A laser gauging sensor has to hang out to one side of a robot's tool flange, so that it can look into a fixture the wrist can't enter. This bracket joins the two.

Datum is the flange axis, x towards the sensor. On the robot side, a round adapter 52 across has a 20 mm spigot 4 high, a 5 mm diamond pin at x = 15.75 and four M5 screws on a 31.5 circle at 45°. The sensor's body is 46 wide and spans x = 90 to 166; its window looks outward and ends at x = 174. It has four M4 threads at x 105 and 155, y ±15, and two 3 mm pin holes at x 105 and 155, y 0. With its cover plate it weighs 0.32 kg.

A sensor changed in the field must come back to the same place, and sag should stay under 0.05 mm. We need 40 a year.

Everything lies in one plane, so a flat plate is enough: 6 mm 6061, laser cut, then drilled and reamed where position counts, and anodised with the reamed holes plugged. A 10 µm coat would close them by about 0.01, and the 5.02 hole could then bind on its pin, which may measure 5.012.

Sag sets the thickness. Beyond the adapter's edge the plate is a cantilever 104 long and 50 wide. The sensor's 3.1 N bends it by 3.1 x 104³ / (3 x 69,000 x 900) = 0.02 mm at the sensor's middle. At the window, with the plate's own weight, it is still under 0.04.

The arm runs to x = 170, under the sensor's whole body, and the window stands 4 beyond it. Round the flange axis it widens to a 72 mm disc, which gives the adapter a full seat with 10 to spare.

A 20.02 bore centres on the spigot and a 5.02 hole on the pin sets the angle, so the M5 screws only clamp, in 5.5 holes. At the sensor, one 3 mm hole is reamed tight for a round pin and the other sliding for a diamond pin. A replacement sensor then drops onto the same two pins.

The model, in CadQuery:

```python
"""Tool bracket."""

import cadquery as cq


def grid(dx, dy, x=0, y=0):
    """The corners of a rectangle, or the two ends of a line."""
    return list(dict.fromkeys((x + i * dx / 2, y + j * dy / 2) for i in (-1, 1) for j in (-1, 1)))


CLEAR = {2.5: 2.7, 3: 3.4, 4: 4.5, 5: 5.5, 6: 6.6, 8: 9, 10: 11}
PIN_FITS = PRESSED, SLIDING = -0.02, 0.02  # reamed holes for m6 pins; a round pin is pressed, a diamond pin is turned into line and bonded
TOOL_RECESS = 20
TOOL_PCD = 31.5
ADAPTER_D = 52
BRACKET_L = 170
BRACKET_W = 50
BRACKET_T = 6
SENSOR_L = 80
SENSOR_SCREWS = grid(50, 30, BRACKET_L - SENSOR_L / 2)
SENSOR_PINS = grid(50, 0, BRACKET_L - SENSOR_L / 2)

bracket = (
    cq.Workplane("XY")
    .center(BRACKET_L / 2, 0)
    .rect(BRACKET_L, BRACKET_W)
    .extrude(BRACKET_T)
    .edges("|Z")
    .fillet(4)
    .union(cq.Workplane("XY").circle(ADAPTER_D / 2 + 10).extrude(BRACKET_T))
)
bracket = (
    bracket.faces(">Z")
    .workplane(origin=(0, 0, 0))
    .polarArray(TOOL_PCD / 2, 45, 360, 4)
    .hole(CLEAR[5])
    .pushPoints(SENSOR_SCREWS)
    .hole(CLEAR[4])
    .pushPoints([(0, 0)])
    .hole(TOOL_RECESS + SLIDING)
    .pushPoints([(TOOL_PCD / 2, 0)])
    .hole(5 + SLIDING)
)
for pin, fit in zip(SENSOR_PINS, PIN_FITS):
    bracket = bracket.pushPoints([pin]).hole(3 + fit)

result = bracket
```
